From the right-hand 400 V coil's lead, 1,443 A must reach a terminal plate in front of the upper clamp. A fault brings 24 kA for 2 s.

Take the terminal's centre line as datum, with distances forward from the core's middle plane and heights from the floor. The lead's front face is at 135 mm, from 1,095 to 1,150 mm up, and from 12 mm inward to 54 mm outward.

The clamp's flange is earthed: underside at 1,160 mm, tip at 205 mm. An M12 pressure screw stands 25.4 mm outward, at 172.4 mm, on a cast resin boss that ends at 1,138 mm. With all parts where drawn, earthed metal needs 5.5 mm of air.

At the top an insulator's shimmed face is at 220 mm, with M12 bolts at 1,204 and 1,272 mm. Allow 4 mm of error in height and 2 mm sideways. The terminal plate laps the front from 1,254 mm, with M4 screws 25 mm to each side at 1,286 mm. A voltmeter needs an M4 point. 300 a year.

The way out is a 22 mm gap between the resin boss and the clamp's flange. A 10 mm thick bar lies in it with 3 mm below, where the boss insulates, and 9 mm of air above (7.9 mm at the flange's tip). So the bar is a Z: a short leg on the coil's lead, a level run at 1,146 mm and an upright head.

I cut it from copper plate 75 mm wide, bend it, braze it to the lead and coat it. The front from 1,254 mm up and the M4 threads are masked and stay bare, since the current passes to the terminal plate there. The leg's bend has a 12 mm inside radius, which leaves 34 mm of flat height for brazing; 20 mm would leave 26.

The pressure screw stands within the bar's width. A notch of 14 mm radius, open to the outer edge, gives it 8 mm of air. Beside it 48.9 x 10 = 489 mm² remains, the smallest section: 2.95 A/mm² in service and 49 A/mm² in a fault.

Two upright 20 x 16 mm slots let the bar follow its coil, so the insulator isn't strained. Three M4 holes take the small screws.

CAD program (CadQuery, mm):

```python
"""Phase bar C."""

from math import cos, radians, sin
import cadquery as cq

LAP_M = 4
PITCH = 520
BLOCK_AT = 40
SCREW_R = 225
SCREW_DX, SCREW_Y = SCREW_R * sin(radians(BLOCK_AT)), SCREW_R * cos(radians(BLOCK_AT))
BAR_X, BAR_W, BAR_T, BAR_BACK, BAR_TOP = 350, 75, 10, 220, 1298
BAR_Y = BAR_BACK + BAR_T / 2
BAR_BOLTS_Z = (1204, 1272)
TIGHT_BEND, EASY_BEND, PASS_Z, LEG_Y, SCREW_GAP = 12, 20, 1146, 140, 28
SENSE_SCREW_Z = 1176
BAR_SLOT = (20, 16)
ARM_0 = 1095
LAP_SCREW_X = 25
LAP_SCREW_Z = 1286
SIDES = (-1, 1)


def bend(strip, y, z, radius):
    """Round the strip's edge along X at (y, z)."""
    return strip.edges(cq.selectors.NearestToPointSelector((0, y, z))).fillet(radius)


def with_bar_head(strip):
    """Slots for the insulator's bolts, and tapped holes for the small screws."""
    back = cq.Workplane("XZ", origin=(0, -BAR_BACK, 0))
    return (
        strip.copyWorkplane(back)
        .pushPoints([(0, z) for z in BAR_BOLTS_Z])
        .slot2D(*BAR_SLOT, angle=90)
        .cutBlind(BAR_T)
        .copyWorkplane(back)
        .pushPoints([(0, SENSE_SCREW_Z), *[(s * LAP_SCREW_X, LAP_SCREW_Z) for s in SIDES]])
        .circle(LAP_M / 2)
        .cutBlind(BAR_T)
    )


def make_phase_bar_c():
    h = BAR_T / 2
    bar = (
        cq.Workplane("YZ")
        .polyline([
            (-BAR_Y - h, BAR_TOP),
            (-BAR_Y - h, PASS_Z - h),
            (-LEG_Y - h, PASS_Z - h),
            (-LEG_Y - h, ARM_0),
            (-LEG_Y + h, ARM_0),
            (-LEG_Y + h, PASS_Z + h),
            (-BAR_Y + h, PASS_Z + h),
            (-BAR_Y + h, BAR_TOP),
        ])
        .close()
        .extrude(BAR_W / 2, both=True)
    )
    bar = bend(bar, -BAR_Y - h, PASS_Z - h, EASY_BEND + BAR_T)
    bar = bend(bar, -BAR_Y + h, PASS_Z + h, EASY_BEND)
    bar = bend(bar, -LEG_Y + h, PASS_Z + h, TIGHT_BEND + BAR_T)
    bar = bend(bar, -LEG_Y - h, PASS_Z - h, TIGHT_BEND)

    # Clearance round the pressure screw
    screw_x = PITCH - BAR_X - SCREW_DX + BAR_W / 2
    clearance = (
        cq.Workplane("XY", origin=(screw_x, -SCREW_Y, PASS_Z))
        .slot2D(BAR_W + SCREW_GAP, SCREW_GAP)
        .extrude(BAR_T, both=True)
    )
    return with_bar_head(bar.cut(clearance))


result = make_phase_bar_c()
```
